This is the fixed gear in each digit of a prosthetic hand: the digit's worm climbs round it, and locks on it when the current is off.

- Worm: single start, right hand, module 0.6, 20° pressure angle, 7 mm pitch diameter, 11 mm from the spindle's axis; ratio 25:1.
- Travel: up to 90° round the spindle.
- Spindle 2.5 mm. The wheel must fit a slot 4.2 mm wide, and is keyed by bonded 2 mm pins at (-1.85, -4.3) and, in the thumb only, also at (-4.3, -2.4) mm from the spindle.
- Four of the five also hold a tendon, 0.6 mm thick and doubled, that pulls 67 N. It must wind up at 6.7 mm from the axis to its centre. Its loop is held by an anchor 2.53 mm across and 4 mm long, and lies round the anchor's waist, which is 1.5 mm across and 1.1 mm wide.
- Greatest torque at the teeth: 1.51 Nm, standing still, in the thumb.
- Greased, with no later service.
- 1,750 a year.

1.51 Nm at the 7.5 mm pitch radius is 201 N, on teeth of module 0.6. A straight-cut wheel would meet the round worm at a point. I have the teeth cut by a hob of the worm's own size, plunged in, so that they wrap round the thread and bear across the full 4 mm from the first day. Hard-drawn phosphor bronze runs well against a steel worm.

Only 90° is used, so I keep a sector of eleven teeth. The rest of the rim is cut down to a cam of 6.4 mm radius, on which the 0.6 mm tendon lies at the radius asked for. The anchor sits in a keyhole 3.9 mm from the axis. From there a 1.3 mm slit leads the cord out over a lip rounded to 1 mm, as a sharp edge would saw through the braid. The two edges where the keyhole opens into the slit are rounded too, to 0.3 mm, for the loop is pulled over the one beside the lip as it comes off the anchor. There is no room for more ahead of the lip: the rounding takes 0.16 of the 0.17 mm of straight slit there.

Both pin holes are in every wheel, 0.05 mm oversize for the adhesive, so one part serves fingers and thumb.

The part in FreeCAD (millimetres):

```python
"""Worm wheel. Throated, in hard-drawn CuSn8: a hob of the worm's size is plunged in, so that the thread bears on a line across the whole face."""

import math
import FreeCAD as App
import Part
from FreeCAD import Vector

LEAD_IN = 0.25
MODULE, WHEEL_TEETH, PRESSURE_ANGLE, BACKLASH = 0.6, 25, 20, 0.04
WORM_PITCH_D = 7
LEAD = math.pi * MODULE
WHEEL_R = MODULE * WHEEL_TEETH / 2
WORM_X = -(WHEEL_R + WORM_PITCH_D / 2)
WHEEL_WIDTH, CAM_R, SECTOR_TEETH = 4, 6.4, (-8, 2)  # first and last tooth, counted from the one on -x
THROAT_R, WHEEL_OUT_R = WORM_PITCH_D / 2 - MODULE, WHEEL_R + 1.5 * MODULE  # the teeth's tips wrap round the worm
ANCHOR_ANGLE = 45
ANCHOR_R = 3.9
ANCHOR_D = 2.5
ANCHOR_SLIT = 1.3
ANCHOR_LIP = 1
ANCHOR_CORNER = 0.3  # the two edges where the keyhole opens into the slit
SPINDLE_D = 2.5
WHEEL_PIN_D = 2
BOND_GAP = 0.05
WHEEL_PINS = [(-1.85, -4.3), (-4.3, -2.4)]  # bonded in the wheel, they key it: the first in a finger's base, both in the thumb's carrier


def polar(r, angle):
    return Vector(r * math.cos(math.radians(angle)), r * math.sin(math.radians(angle)), 0)


def turned(point, angle):
    return App.Rotation(Vector(0, 0, 1), angle).multVec(point)


def mouth(d, x, y, z):
    """The lead-in of a hole along z, on the face at that height."""
    return Part.makeCone(d / 2, d / 2 + LEAD_IN + 0.5, LEAD_IN + 0.5, Vector(x, y, z - LEAD_IN))


SECTOR_FROM, SECTOR_TO = (180 + (k + side / 2) * 360 / WHEEL_TEETH for k, side in zip(SECTOR_TEETH, (-1, 1)))


def wheel_rim():
    """The wheel before its teeth are cut: a sector on the tendon's cam, with the anchor's keyhole."""
    half = ANCHOR_SLIT / 2
    centre, anchor = Vector(0, 0, 0), polar(ANCHOR_R, ANCHOR_ANGLE)
    slit = math.degrees(math.asin(half / CAM_R))

    # fillets between the sector's sides and the cam
    root_r = CAM_R + half
    root = math.degrees(math.asin(half / root_r))
    root_from, root_to = SECTOR_FROM - root, SECTOR_TO + root

    # fillet between the slit and the cam
    lip_r = CAM_R - ANCHOR_LIP
    lip = ANCHOR_ANGLE - math.degrees(math.asin((half + ANCHOR_LIP) / lip_r))

    # fillets between the keyhole and the slit
    corner_r = ANCHOR_D / 2 + ANCHOR_CORNER
    corner = math.degrees(math.asin((half + ANCHOR_CORNER) / corner_r))
    low, high = ANCHOR_ANGLE - corner, ANCHOR_ANGLE + corner

    # centre, radius, first and last angle; straight lines join the arcs that do not touch
    arcs = [
        (centre, CAM_R, ANCHOR_ANGLE + slit, root_from),
        (polar(root_r, root_from), half, root_from + 180, SECTOR_FROM + 90),
        (centre, WHEEL_OUT_R, SECTOR_FROM, SECTOR_TO),
        (polar(root_r, root_to), half, SECTOR_TO - 90, root_to - 180),
        (centre, CAM_R, root_to, lip + 360),
        (polar(lip_r, lip), ANCHOR_LIP, lip, ANCHOR_ANGLE + 90),
        (anchor + polar(corner_r, low), ANCHOR_CORNER, ANCHOR_ANGLE + 90, low + 180),
        (anchor, ANCHOR_D / 2, low, high - 360),
        (anchor + polar(corner_r, high), ANCHOR_CORNER, high + 180, ANCHOR_ANGLE + 270),
    ]
    points = [[c + polar(r, a + (b - a) * k / 2) for k in range(3)] for c, r, a, b in arcs]
    edges = []
    for arc, following in zip(points, points[1:] + points[:1]):
        edges.append(Part.Arc(*arc).toShape())
        if arc[-1].distanceToPoint(following[0]) > 1e-6:
            edges.append(Part.LineSegment(arc[-1], following[0]).toShape())
    return Part.Face(Part.Wire(edges))


def tooth_gap(z):
    """The gap that the worm's thread rolls out at that height over the wheel's middle; it opens toward +x."""
    slope, rise, pitch = math.tan(math.radians(PRESSURE_ANGLE)), LEAD / math.tau, WORM_PITCH_D / 2
    floor, top, flanks = math.sqrt((pitch + 1.25 * MODULE) ** 2 - z * z), THROAT_R - 0.2, []
    for side in (1, -1):
        points = []
        for u in (floor + (top - floor) * k / 4 for k in range(5)):  # from the worm's axis
            r = math.hypot(u, z)
            thread_at = side * (LEAD / 4 + BACKLASH / 2 + (pitch - r) * slope) + rise * math.atan2(z, u)
            touch = (u - pitch) / (side * slope * u / r + rise * z / r ** 2)
            points.append(turned(Vector(-WORM_X - u, touch, 0), math.degrees((thread_at - touch) / WHEEL_R)))
        flanks.append([points[0] * ((-WORM_X - floor - 0.02) / points[0].Length), *points])
    left, right = flanks
    left_flank, right_flank = Part.BSplineCurve(), Part.BSplineCurve()
    left_flank.interpolate(left[1:])
    right_flank.interpolate(right[:0:-1])
    wire = Part.Wire([
        Part.LineSegment(left[0], left[1]).toShape(),
        left_flank.toShape(),
        Part.LineSegment(left[-1], right[-1]).toShape(),
        right_flank.toShape(),
        Part.LineSegment(right[1], right[0]).toShape(),
        Part.LineSegment(right[0], left[0]).toShape(),
    ])
    return wire.translated(Vector(0, 0, z))


def hole(d, x, y):
    """A hole along z, right through the wheel."""
    return Part.makeCylinder(d / 2, WHEEL_WIDTH + 2, Vector(x, y, -WHEEL_WIDTH / 2 - 1))


gap = Part.makeLoft([tooth_gap(k * (WHEEL_WIDTH / 2 + 0.05) / 3) for k in range(-3, 4)], True, False, False, 8)

wheel = wheel_rim().translated(Vector(0, 0, -WHEEL_WIDTH / 2)).extrude(Vector(0, 0, WHEEL_WIDTH))
wheel = wheel.cut(Part.makeTorus(-WORM_X, THROAT_R))
for k in range(SECTOR_TEETH[1] - SECTOR_TEETH[0] + 2):
    wheel = wheel.cut(gap.rotated(Vector(0, 0, 0), Vector(0, 0, 1), SECTOR_FROM + k * 360 / WHEEL_TEETH))
wheel = wheel.cut(hole(SPINDLE_D, 0, 0))
wheel = wheel.cut(mouth(SPINDLE_D, 0, 0, WHEEL_WIDTH / 2))
for x, y in WHEEL_PINS:
    wheel = wheel.cut(hole(WHEEL_PIN_D + BOND_GAP, x, y))

result = wheel
Part.show(result)
```
